- Keeps water spilt while filling a tank from running into a window cleaning robot, where the electronics are.
- The tank's filling neck, 12 mm across, rises from a flat lid and passes through a 12.6 mm hole in the shell above.
- Between the lid and the shell's flat underside there is a gap of 1.3 mm. Both faces are flat to 10 mm from the neck's axis, except that an inner corner of the lid's outline comes within 8.2 mm of it.
- The shell is lowered straight down over the neck and screwed on; it must not be held off its seat. The part has to stay in place when the shell is lifted for service.
- Only splashes, no standing pressure.
- 80,000 a year.

The water would come down the 0.3 mm gap round the neck, so a ring between lid and shell stops it. With no pressure behind the water, soft closed-cell foam is enough. It also evens out moulding tolerances that a hard seal would turn into force on the shell's screws.

The ring is 2 mm thick and is squeezed to 1.3 mm, about a third. That leaves some squeeze if the gap turns out a few tenths larger.

Its 12 mm hole fits the neck, which centres it. Outside it is 18 mm, so 3 mm of foam lie between the neck and the dry side. The shell's hole leaves the innermost 0.3 mm unsqueezed, and at the lid's inner corner the ring overhangs by 0.8 mm, so 1.9 mm still seal there.

A flat ring is cut from sheet with a steel-rule die, and needs no mould. It is glued to the lid, so it stays behind when the shell comes off.

CAD program (FreeCAD, mm):

```python
"""Filler gasket. Round a tank's neck; the shell squeezes it by a third, so that spilt water stays outside."""

import FreeCAD as App
import Part
from FreeCAD import Vector

FILLER_NECK = 12
FILLER_GASKET = (18, 2)


def rod(d, z0, z1):
    """A plain cylinder from z0 to z1."""
    return Part.makeCylinder(d / 2, abs(z1 - z0), Vector(0, 0, min(z0, z1)))


gasket = rod(FILLER_GASKET[0], 0, FILLER_GASKET[1])
gasket = gasket.cut(rod(FILLER_NECK, 0, FILLER_GASKET[1]))

result = gasket
Part.show(result)
```
